The neck of a reception robot must look closed while the head turns and nods. This sleeve turns with the neck. Origin: where the turn axis (z) crosses the nod axis (y); the robot faces -x.

- A collar below has a 125 mm hole on the turn axis.
- The head's underside, about 9 mm above the origin, has a 131 mm hole and nods ±15° about the origin.
- The neck's fork has its base at z = -40, with M3 threads at x = ±22 on its underside. Below it a 32 mm shaft comes up on the axis.
- The beam's top is at z = -63. An M4 cap screw stands on it at y = 50, its head 7 mm wide and 4 high.

The drive turns the head ±60°. Turned by hand it must stop at 65° against that screw, under 8 N m. One per robot, 100 a year.

The head nods about the origin, so above it the sleeve is part of a sphere centred there. The gap to the head's hole then hardly changes with the nod. Below, it is a plain cylinder, 122 mm across, 1.5 mm clear of the collar.

A 3 mm floor fits under the fork's base and takes two M3 screws. Its 32.8 mm hole clears the shaft.

Two ribs under the floor are the stop. They are 6 mm wide and stand 72.5° to each side of the screw. Half a rib and half a screw head make 6.5 mm at 50 mm radius, or 7.5°, so contact comes at 65°. They end 1 mm above the beam and overlap the screw's head by 3 mm. 8 N m gives 160 N, and 160 x 17.5/96 = 29 MPa at the rib's root even without the wall's help.

Sphere, floor and ribs in one piece suit sintered PA12, painted. The wall is 3.5 mm, since two shallow flutes at the front take 1.8 mm of it.

The part in build123d (millimetres):

```python
"""Neck sleeve."""

import math
from build123d import *

SHELL = 3
BEAM_T = 4
BEAM_TOP = 1360
STUB_D = 32
STUB_TOP = 27
HUB_SCREWS = 22
NECK_D = 122
SLEEVE_LOW = 1366
SLEEVE_TOP = 1454
HEAD_STOP_RIB = (16, 6)
HEAD_STOP_ANGLE = 72.5
NOD_Z = 1423
CLEAR = {2.2: 2.5, 2.9: 3.2, 3: 3.4, 4: 4.5, 5: 5.5, 6: 6.6}  # holes for screws
HIGH = (Align.CENTER, Align.CENTER, Align.MAX)
SIDES = (-1, 1)


def sin(a):
    return math.sin(math.radians(a))


def cos(a):
    return math.cos(math.radians(a))


def tan(a):
    return math.tan(math.radians(a))


def twin(*spots):
    """Each spot, and its mirror image across y = 0."""
    return [(x, s * y) for x, y in spots for s in SIDES]


def holes(place, spots, d, depth, tip=False):
    """Holes from the plane of place, down its z; tip leaves a drill's point."""
    with Locations(place), Locations(*spots):
        Cylinder(d / 2, depth, align=HIGH, mode=Mode.SUBTRACT)
    if tip:
        with Locations(place * Pos(0, 0, -depth)), Locations(*spots):
            Cone(0, d / 2, d / 2 / tan(59), align=HIGH, mode=Mode.SUBTRACT)


def block(x0, x1, y0, y1, z0, z1):
    return Solid.make_box(abs(x1 - x0), abs(y1 - y0), abs(z1 - z0), Plane((min(x0, x1), min(y0, y1), min(z0, z1))))


def peg(spot, way, d, length):
    return Solid.make_cylinder(d / 2, length, Plane(origin=spot, z_dir=way))


NECK_REACH = NOD_Z - (BEAM_TOP - BEAM_T + STUB_TOP)

r, floor, wall = NECK_D / 2, NOD_Z - NECK_REACH, 3.5
with BuildPart() as part:
    for inset, mode in ((0, Mode.ADD), (wall, Mode.SUBTRACT)):
        with BuildSketch(Plane.XZ):
            with BuildLine():
                high = SLEEVE_TOP - NOD_Z
                Polyline((math.sqrt((r - inset) ** 2 - high ** 2), high), (0, high), (0, SLEEVE_LOW - NOD_Z), (r - inset, SLEEVE_LOW - NOD_Z), (r - inset, 0))
                RadiusArc((r - inset, 0), (math.sqrt((r - inset) ** 2 - high ** 2), high), inset - r)
            make_face()
        revolve(axis=Axis.Z, mode=mode)
    add(peg((0, 0, floor - NOD_Z), (0, 0, -1), NECK_D - wall, SHELL))
    rib = block(r - wall / 2 - HEAD_STOP_RIB[0], r - wall / 2, -HEAD_STOP_RIB[1] / 2, HEAD_STOP_RIB[1] / 2, BEAM_TOP + 1 - NOD_Z, floor - NOD_Z)
    add([Rot(0, 0, 90 + s * HEAD_STOP_ANGLE) * rib for s in SIDES])
    holes(Pos(0, 0, floor - NOD_Z), [(0, 0)], STUB_D + 0.8, 5)
    holes(Pos(0, 0, floor - NOD_Z), [(s * HUB_SCREWS, 0) for s in SIDES], CLEAR[3], 5)
    holes(Pos(0, 0, 6), twin(((r + 8.2) * cos(128), (r + 8.2) * sin(128))), 20, 70)  # the two flutes

result = part.part
```
